To test a circuit breaker, an electrician presses this button, which must push a shelf on the trip bar down by at least 0.4 mm against an estimated 15 N, and then return. With heights from the panel, the shelf lies at 44 mm, and the button slides in a 2.85 mm square hole through a bridge from 57 to 63 mm; a return spring, 4.6 mm outside and of 0.4 mm wire, stands on the bridge and needs 10 mm of height at rest. At 84.5 mm the front cover has an opening 5.8 mm wide, which runs from 0.2 mm on one side of the hole's axis to 6.8 mm on the other and has one corner cut off; 100,000 a year are fitted from above before that cover, for use indoors at 40 °C with live parts below.

A hand on one end and live parts near the other call for a plastic button. I mould it in flame-retardant polycarbonate, parted along the stem.

The stem is 2.5 mm square. Its square hole keeps it from turning right round, but the play still allows 5° or more, which swings the offset cap's far end by 0.6 mm, past the 0.2 mm gap in its opening. So the cap must be lined up by hand as the front cover goes on; from then on the opening keeps it in line. The cap is 5.4 × 6.6 mm with one corner cut to match, and stands 0.2 mm proud of the cover. To move the shelf by 0.4 mm it must go down 1.15 mm, to 0.95 mm below the cover. A fingertip is wider than the opening and hardly follows it there, so the button is pressed with the tip of a screwdriver.

At rest the stem's foot is 0.75 mm above the shelf, so the button doesn't load the trip bar. A round shoulder lands on the bridge after 1.5 mm. That leaves 0.75 mm of push on the shelf, more than the 0.4 mm needed, and a hard press goes into the bridge instead of the bar.

The spring lifts a 5 mm square flange and is centred by a 3.6 mm stem inside it. A clip in a groove just under the bridge holds the button in. The groove leaves 1.9 mm diameter, and 15 N over 2.8 mm² is only about 5 MPa. But the shelf tilts as the trip bar swings and bears on one edge of the foot, 1.25 mm off the axis: 15 N × 1.25 mm over 0.67 mm³ adds 28 MPa of bending. The sum of 33 MPa is a little over half of polycarbonate's yield strength, some 60 MPa. Above the groove, a press on the middle of the offset cap bends the square stem by 15 N × 3.3 mm over 2.6 mm³, or 19 MPa, which it also bears.

The model, in build123d:

```python
"""Test button."""

from build123d import *

DRAFT = 0.6
SEAM = 43
DECK = 63
CROWN = 84.5
BAR = (-28.5, SEAM)
SHELF_Z = 1
BUTTON_CAP = (5.4, 6.6)
BUTTON_SEAT = 73
BUTTON_GAP = 0.75
BUTTON_TRAVEL = 1.5
STEM, CLIP_D, CLIP_T = 2.5, 1.9, 0.5  # the button's square stem, grooved for a DIN 6799 clip
GUIDE = (-19.8, 57)


def drafted(sketch, zs, mode=Mode.ADD, plane=Plane.XY, edge=0):
    """Extrudes a sketch from level zs[0] to zs[1], narrowing by the draft; edge rounds the far rim."""
    solids = []
    for face in sketch.faces():
        solid = Solid.extrude(face, (0, 0, abs(zs[1] - zs[0])))
        solid = solid.draft(solid.faces().sort_by(Axis.Z)[1:-1], Plane.XY, DRAFT)
        if edge:
            solid = solid.fillet(edge, solid.edges().group_by(Axis.Z)[-1])
        solids.append(plane.offset(zs[0]) * (solid if zs[1] > zs[0] else solid.mirror(Plane.XY)))
    add(solids, mode=mode)


def block(width, ys, zs, xs=(0,), mode=Mode.ADD, r=0, **more):
    """Drafted blocks or pockets, centred on each of xs."""
    with BuildSketch() as plan:
        with Locations([(x, sum(ys) / 2) for x in xs]):
            Rectangle(width, abs(ys[1] - ys[0]))
        if r:
            fillet(plan.vertices(), r)
    drafted(plan.sketch, zs, mode, **more)


def rod(d, places, zs, mode=Mode.ADD, plane=Plane.XY):
    """Plain cylinders or holes."""
    with BuildSketch(plane.offset(zs[0])) as plan:
        with Locations(places):
            Circle(d / 2)
    extrude(plan.sketch, zs[1] - zs[0], mode=mode)


with BuildPart() as part:
    block(BUTTON_CAP[0], (CROWN - 3, CROWN + 0.2), (0, -BUTTON_CAP[1]), plane=Plane.XZ)
    chamfer(part.edges().filter_by(Axis.Z).group_by(Axis.Y)[-1].sort_by(Axis.X)[-1], 1.2)
    # Neck, flange, spring guide and stem
    block(3.6, (BUTTON_SEAT + 1, CROWN - 2), (0, -2.2), plane=Plane.XZ)
    with Locations((0, 0, BUTTON_SEAT + 0.8)):
        Box(5, 5, 1.6)
    shoulder, foot, groove = DECK + BUTTON_TRAVEL, BAR[1] + SHELF_Z + BUTTON_GAP, GUIDE[1] - CLIP_T
    rod(3.6, [(0, 0)], (shoulder, BUTTON_SEAT))
    rod(CLIP_D, [(0, 0)], (foot, shoulder))
    for low, high in ((foot, groove), (GUIDE[1] + 0.05, shoulder)):
        with Locations((0, 0, (low + high) / 2)):
            Box(STEM, STEM, high - low)

result = part.part
```
